Beside a palletizing robot, a pallet is pushed back against two stops in line. The inner stop is the flat front of a fixed steel sleeve. The outer one is this part, on a steel beam that slides out of the sleeve. The beam's front face is 101.6 mm high with 6 mm corners, and lies 7.94 mm behind the sleeve's. The pallet is 1,100 mm wide and 150 mm high, and its far edge is 100 mm beyond the part's centre. The beam's centre is 78 mm above the floor. An 18 kg empty pallet arrives many times a shift, by hand or truck. Each robot serves two pallets, which makes 300 parts a year.

If the pallet met the bare beam, it would sit nearly 8 mm too far back at that stop. The robot sets its cartons down square to itself, so they would stand askew on the pallet. The part is simply the missing thickness: 7.94 mm plate, which brings the outer stop flush with the sleeve.

I cut it by laser from S235 and weld it to the beam. Countersunk screws would lie flush, but they need threads in the beam's wall, and nothing here needs replacing.

It is 120 mm long, so it ends 40 mm inside the pallet's far edge and the whole face is used. At 75 mm high it stays on the flat of the beam, with 7 mm of flat above and below for the weld. It spans about 40 to 115 mm above the floor, within the pallet's height. Corners of 6 mm take the points off its outline, but square edges round its front face could still dig into a plastic pallet that arrives at an angle. So I round them to 2 mm with a radius cutter before the part is welded on, which leaves nearly 6 mm of the plate's edge for the weld. It is powder coated with the beam.

The model, in CadQuery:

```python
"""Stop pad, drawn lying flat: z = 0 is the face that is welded to the beam, and y points up once it is in place."""

import cadquery as cq

STOP_PAD_W = 120
STOP_PAD_H = 75
STOP_PAD_T = 7.94
STOP_PAD_EDGE_R = 2  # round the front face, so that it doesn't dig into a pallet

r = 6

result = (
    cq.Workplane("XY")
    .rect(STOP_PAD_W, STOP_PAD_H)
    .extrude(STOP_PAD_T)
    .edges("|Z")
    .fillet(r)
    .faces(">Z")
    .edges()
    .fillet(STOP_PAD_EDGE_R)
)
```
